A robotic mower charges through two flat contacts that stand out of a plastic holder on its flank, where a station's sprung strips touch them.

Datum: face of the screw boss inside the holder; y outward, z = 0 at the middle of the slot.

- Slot: 26.4 mm wide, 1.3 mm high, through the holder's front wall from y 19.6 to 22. The holder is hollow behind it.
- Boss: pilot for a 2.9 mm screw, 6.5 mm below the slot's middle. The screw also clamps an M3 solder tag against the contact.
- The station needs 26 mm of width and a reach to y 32.
- Load: up to 10 N on the flat side at the tip; 1.5 A.
- Years of rain, dew and grass sap, with the strips sliding on it daily.
- No sharp corners toward hands.
- It goes in from behind.
- 40,000 a year.

One strip of 1 mm brass does the whole job: a tongue, 26 mm wide, for the station and a tab, 8 mm wide, bent down at its root for the screw. Brass C260 conducts well and bends without cracking at an inside radius of 1 mm. Ten microns of nickel protect it from sap and sliding.

The tongue has 0.15 mm of air above and below in the slot, which carries it. At the tip, 10 mm outside, 10 N bends it with 100 N mm. On 26 x 1 mm that is only 23 MPa, and the slot spares the 8 mm neck behind it most of the load. The current is no concern either: 1.5 A through the tab's 8 mm² is under 0.2 A/mm².

A 3.2 mm hole in the tab takes the screw, which presses the solder tag straight onto the brass. The tip's corners have a radius of 5 mm, for hands and for the strips. A progressive die pierces, notches, bends and parts each piece from strip.

The model, in CadQuery:

```python
"""Contact. A flat tongue with a tab bent down at its root; the origin lies under the tongue, in the tab's back."""

import cadquery as cq

SMALL_CLEAR = 3.2
CONTACT_TIP_Y = 203
CONTACT_WIDTH, CONTACT_T, CONTACT_CORNER = 26, 1, 5
CONTACT_TAB_Y, CONTACT_TAB, CONTACT_TAB_WIDTH, CONTACT_SCREW, CONTACT_NECK = 170, 10, 8, 6, 3.5

reach, bend = CONTACT_TIP_Y - CONTACT_TAB_Y, 2 * CONTACT_T

tongue = (
    cq.Workplane("XY", origin=(0, CONTACT_NECK, 0))
    .box(CONTACT_WIDTH, reach - CONTACT_NECK, CONTACT_T, centered=(True, False, False))
    .edges("|Z").edges("<Y").fillet(1)
    .edges("|Z").edges(">Y").fillet(CONTACT_CORNER)
)

tab = (
    cq.Workplane("YZ")
    .moveTo(0, -CONTACT_TAB)
    .lineTo(CONTACT_T, -CONTACT_TAB)
    .lineTo(CONTACT_T, -CONTACT_T)
    .tangentArcPoint((bend, 0), relative=False)
    .lineTo(CONTACT_NECK + 1, 0)
    .lineTo(CONTACT_NECK + 1, CONTACT_T)
    .lineTo(bend, CONTACT_T)
    .tangentArcPoint((0, CONTACT_T - bend), relative=False)
    .close()
    .extrude(CONTACT_TAB_WIDTH / 2, both=True)
)

screw_hole = (
    cq.Workplane("XZ", origin=(0, 0, -CONTACT_SCREW))
    .circle(SMALL_CLEAR / 2)
    .extrude(2 * CONTACT_T, both=True)
)

result = tongue.union(tab).cut(screw_hole)
```
